Round the foot of a warehouse robot runs a soft, pressure-sensitive edge. Two equal lengths of a stiff carrier hold it; design one.

Distances are from the robot's middle, heights from the ground.

- Covers: 1,592 × 724 mm outside, corners R133, lower edge 57 mm high.
- Floor plate: top at 36.35 mm, reaching 12.5 mm outside the covers. It is missing within 92 mm of the middle on both sides, where the drive wheels stand.
- This length goes round the front. It ends 150 mm behind the middle on the left and 150 mm ahead of it on the right, where it meets the other with a 0.6 mm gap.
- The soft edge is glued to the outer face, 12.5 mm outside the covers. Its Ø4 lead enters at the middle of the front, 43 mm high.
- A 500 N knock beside a wheel must leave no bend.
- It must be undone from below, so that a wheel can be drawn out.
- 100 a year.

The carrier has one section all the way, so it starts as flat bar of 6063-T6, 12 × 20 mm, bent at the two corners. It fills the ledge outside the covers and stays just under their lower edge. Round the corner the outer fibre stretches by 6 / 139.5, about 4%.

Beside the left wheel the floor is missing and the bar must bridge the opening. Its screws there stand 120 mm each side of the middle. A 500 N knock gives 500 × 240 / 4 = 30 N m; on 20 × 12² / 6 = 480 mm³ that is 62 MPa.

Seven blind M4 threads, 12 mm deep, open downward, so the screws come up through the floor plate and none shows outside. With them out, this length comes off and clears the left wheel's way below the side cover. That cover must come off too before the wheel can be drawn out.

A Ø6 hole in the front, 7 mm above the underside, passes the lead. The bar is powder-coated.

The part in build123d (millimetres):

```python
"""Bumper rail. The front is -x, the left side -y; z = 0 is the rail's underside, 36.35 above the ground."""

from build123d import *

LENGTH = 1639
WIDTH = 771
PITCH = {3: 0.5, 4: 0.7, 5: 0.8, 6: 1, 8: 1.25, 10: 1.5, 12: 1.75}
TAP_DRILL = {3: 2.5, 4: 3.3, 5: 4.2, 6: 5, 8: 6.8, 10: 8.5, 12: 10.2}
BUMPER_OUT = 23.5
HALF_L, HALF_W, BODY_R = LENGTH / 2 - BUMPER_OUT, WIDTH / 2 - BUMPER_OUT, 133
SEAM_GAP = 0.6
BUMPER_RAIL_IN = 0.5
BUMPER_RAIL_W = 12
BUMPER_RAIL_H = 20
BUMPER_THREAD = 12
BUMPER_RAIL_OUT = BUMPER_RAIL_IN + BUMPER_RAIL_W
BUMPER_JOINT = 150  # the bumper's two halves part beside the drive wheels
BUMPER_SCREWS = [(x, -HALF_W - 6) for x in (-600, -120, 120)] + [(x, HALF_W + 6) for x in (-600, -180)] + [(-HALF_L - 6, y) for y in (-150, 150)]
EDGE_LEAD_Z, EDGE_LEAD_D = 7, 6  # way for each safety edge's lead
DOWN = (Align.CENTER, Align.CENTER, Align.MAX)


def plan(out=0):
    """The body's outline, so much further out."""
    with BuildSketch(mode=Mode.PRIVATE) as outline:
        RectangleRounded(2 * (HALF_L + out), 2 * (HALF_W + out), BODY_R + out)
    return outline.sketch


def blind_threads(points, size, depth, face):
    """Tapped holes that go into the plane face."""
    with Locations(*[face.location * Pos(*p) for p in points]):
        Cylinder(size / 2, depth, align=DOWN, mode=Mode.SUBTRACT)
        Cylinder(TAP_DRILL[size] / 2, depth + 2 * PITCH[size], align=DOWN, mode=Mode.SUBTRACT)


def underside(z=0):
    return Plane((0, 0, z), x_dir=(1, 0, 0), z_dir=(0, 0, -1))


def flipped(points):
    """Points of the plan, as seen from below."""
    return [(x, -y) for x, y in points]


def bumper_half():
    """What the front half takes of the plan: its left leg runs past the drive wheel."""
    left, right = BUMPER_JOINT - SEAM_GAP / 2, -BUMPER_JOINT - SEAM_GAP / 2
    with BuildSketch(mode=Mode.PRIVATE) as half:
        Polygon((-LENGTH, -WIDTH), (left, -WIDTH), (left, 0), (right, 0), (right, WIDTH), (-LENGTH, WIDTH), align=None)
    return half.sketch


with BuildPart() as rail:
    with BuildSketch():
        add(plan(BUMPER_RAIL_OUT))
        add(plan(BUMPER_RAIL_IN), mode=Mode.SUBTRACT)
        add(bumper_half(), mode=Mode.INTERSECT)
    extrude(amount=BUMPER_RAIL_H)
    blind_threads(flipped(BUMPER_SCREWS), 4, BUMPER_THREAD, underside())
    with Locations(Pos(-HALF_L, 0, EDGE_LEAD_Z) * Rot(0, 90, 0)):
        Hole(EDGE_LEAD_D / 2, 2 * BUMPER_RAIL_W)

result = rail.part
```
